- Stops the exhaust reed of a vacuum pump from opening too far; the reed strikes it up to 1,400 times a minute.
- Datum: axis of the reed's screw, at the reed's upper face.
- Reed: spring strip 0.15 thick and 10 wide, with a round tip 24 from the screw. It covers a 6 mm port centred at 19.
- The reed should bend from a line 4 mm from the screw, and be held flat up to there.
- The open gap round the port must not throttle it.
- One M3 screw with a 6 mm head holds reed and restraint together.
- Air is dry and warm; there is no oil.
- 40,000 a year.

The stop must be stiffer than the reed and carry no sharp edge where the reed bends. A 1 mm strip of DC01, stamped and bent once, does this cheaply; zinc plating protects it.

A flat foot clamps the reed as far as 4 mm from the screw. There the strip turns up by 7°, with a 2 mm radius on the reed's side, so the reed rolls on to a curve and not over a corner. The foot is cut off square at 4 mm, and the bend runs across the full 9 mm width. A round end would run on to 4.5 mm and bend the reed over a corner, and only a nose 4.1 mm wide would join foot and arm, with an open slit up to 0.24 mm wide on either side.

Over the port the gap is then about 15 x tan 7° = 1.8 mm. Round a 6 mm port this opens π x 6 x 1.8 = 34 mm², more than the port's own 28 mm². A bigger lift would gain little flow and make the reed close later and harder.

The arm is 19 mm long and backs the reed past the port, almost to its tip. It is 9 mm wide, just inside the reed's edges, with rounded corners.

The part in CadQuery (millimetres):

```python
"""Reed restraint. Bent up behind the screw; it limits the exhaust reed's lift."""

import cadquery as cq

REED_W = 10
REED_CLAMP = 4
REED_LIFT = 7
RESTRAINT_T = 1
RESTRAINT_L = 19
REED_HOLE = 3.2

r = REED_W / 2 - 0.5

# the foot ends square at the clamp's edge, so that the bend has the full width
restraint = (
    cq.Workplane("XY")
    .moveTo(0, -r)
    .lineTo(REED_CLAMP, -r)
    .lineTo(REED_CLAMP, r)
    .lineTo(0, r)
    .threePointArc((-r, 0), (0, -r))
    .close()
    .moveTo(0, 0)
    .circle(REED_HOLE / 2)
    .extrude(RESTRAINT_T)
)

# the foot's square end is swept about the bend axis
root = restraint.faces(">X").val()
bend = cq.Solid.revolve(
    root,
    REED_LIFT,
    cq.Vector(REED_CLAMP, 0, 2 * RESTRAINT_T),
    cq.Vector(REED_CLAMP, -1, 2 * RESTRAINT_T),
)

arm = (
    cq.Workplane("XY", origin=(REED_CLAMP, 0, 0))
    .box(RESTRAINT_L, REED_W - 1, RESTRAINT_T, centered=(False, True, False))
    .edges(">X and |Z")
    .fillet(3)
    .rotate(
        (REED_CLAMP, 0, 2 * RESTRAINT_T),
        (REED_CLAMP, 1, 2 * RESTRAINT_T),
        -REED_LIFT,
    )
)

result = restraint.union(cq.Workplane(obj=bend)).union(arm)
```
